Needed: the plate that takes a track tensioner's coil spring on its rear face and passes the force to two arms, which hold the track's front wheel.

Datum: spring axis; y across, z up.

- Spring: 115 mm outside, 23 mm wire; 39 kN at full recoil.
- Rod on the axis: 24.8 mm across where this part slides on it. A 34 mm shoulder stops it from behind, an M20 nut from the front.
- Arms against the front face: from y = ±55 to ±75, 60 mm high, each with two M10 threads at y = ±65, z = ±17.
- Guide bars: faces at z = ±30.5, from y = ±57 outward. This part slides between them.
- Room: 64 mm above the axis, 68 below.
- 240 a year, greasy and gritty.

The spring needs a seat 115 mm high, yet the ends must pass between bars 61 mm apart. That sets the outline: 116 mm high in the middle, stepping down to 58 mm at y = ±54, which is 3 mm before the bars begin. The full width is 150 mm, flush with the arms.

The plate is flat, so laser cutting from 20 mm S355 gives its whole outline, and only the holes are drilled. At the middle, half the spring's force acts at 65 - 29 = 36 mm: 19.7 kN x 36 mm / ((116 - 25) x 20² / 6) = 117 MPa, about a third of yield.

The 25 mm centre hole slides on the rod and leaves a ring under both shoulder and nut. Four 11 mm holes take the arms' screws.

A flat face alone doesn't centre the spring: its 69 mm bore has 17.5 mm of play all round the rod's 34 mm shoulder, while the 16 mm heads of the arms' screws stand only 1.7 mm outside the spring. So the plate has a ring on its rear face, 67 mm outside, 50 mm inside and 8 mm high, centred on the hole, which leaves the spring 1 mm of play all round. The ring is laser-cut from 8 mm S355. A 4 mm fillet weld round its inside leaves room for the shoulder.

The model, in CadQuery:

```python
"""Crosshead."""

import cadquery as cq

CLEAR = {3: 3.4, 4: 4.5, 5: 5.5, 6: 6.6, 8: 9, 10: 11, 12: 13.5, 16: 17.5}  # ISO 273, medium
YOKE_T = 20
YOKE_H = 60
YOKE_Y = 65
YOKE_SCREWS = 34
ROD_HOLE = 25
SEAT_RING = (67, 50, 8)  # outside, inside, height: centres the spring


def mirrored(half):
    """The corners of an outline that is symmetric about its v axis."""
    return half + [(-u, v) for u, v in half[::-1]]


w, h = YOKE_Y + YOKE_T / 2, YOKE_H / 2 - 1
shape = mirrored([(40, -58), (54, -h), (w, -h), (w, h), (54, h), (40, 58)])

yoke = cq.Workplane("YZ").polyline(shape).close().extrude(YOKE_T / 2, both=True)
yoke = yoke.edges("|X").filter(lambda e: abs(abs(e.Center().y) - 54) < 0.1).fillet(4)
yoke = yoke.edges("|X").edges("<Z or >Z").fillet(10)
yoke = (
    yoke.faces(">X")
    .workplane(origin=(0, 0, 0))
    .hole(ROD_HOLE)
    .rarray(2 * YOKE_Y, YOKE_SCREWS, 2, 2)
    .hole(CLEAR[10])
)

# Welded to the rear face, round its inside
ring = (
    cq.Workplane("YZ", origin=(-YOKE_T / 2, 0, 0))
    .circle(SEAT_RING[0] / 2)
    .circle(SEAT_RING[1] / 2)
    .extrude(-SEAT_RING[2])
)

result = yoke.union(ring)
```
